- One of four legs under a 26 kg drone; it has to spring back after a hard landing.
- It leans 20.5° from upright. Distances run along its axis from its lower end.
- Lower end: stands in a clamp 22 mm deep, bored 20.15 mm. The skid's axis is 25 mm below the end.
- Upper end: a like clamp, 38 mm deep. The floors of the two clamps are 474.25 mm apart.
- At 290 mm a collar ties the leg sideways to the opposite leg.
- Hard landing on all four legs: 960 N straight up at the skid's axis.
- Water and detergent; 600 a year; replaced by dealers.

The collar holds the leg sideways, so bending peaks there. From skid to collar the level distance is 315 × sin 20.5° = 110 mm, and 960 N gives 106 N m.

A 20 mm tube with a 1.5 mm wall has a section modulus of 375 mm³, so it sees 282 MPa in bending, and about 10 MPa more from the push along it. 6061 yields near 275 MPa and would stay bent. 7075-T6 yields well above 400 MPa and springs back. With a 1 mm wall the bending stress would be 392 MPa, which leaves little for a landing on one corner.

The leg is a plain length of drawn tube, sawn to 474.2 mm, deburred and anodised. It reaches both floors, so the push of a landing goes through its ends and not through clamp friction. There are no holes, which would weaken it where it bends, and a dealer can swap it without drilling.

CAD program (CadQuery, mm):

```python
"""Leg."""

import math
import cadquery as cq

TRAY_Z = 497
SKID_Z = 20
LEG_D = 20
LEG_WALL = 1.5
LEG_LEAN = 20.5
LEAN_COS = math.cos(math.radians(LEG_LEAN))
LEG_SPAN = (TRAY_Z - SKID_Z) / LEAN_COS  # along the leg, from the skid's axis to the tray
TEE_FLOOR = 25
FOOT_FLOOR = 10
LEG_L = round(LEG_SPAN - TEE_FLOOR - FOOT_FLOOR, 1)
d = LEG_D
bore = LEG_D - 2 * LEG_WALL
length = LEG_L

result = cq.Workplane("XY").circle(d / 2).circle(bore / 2).extrude(length)
```
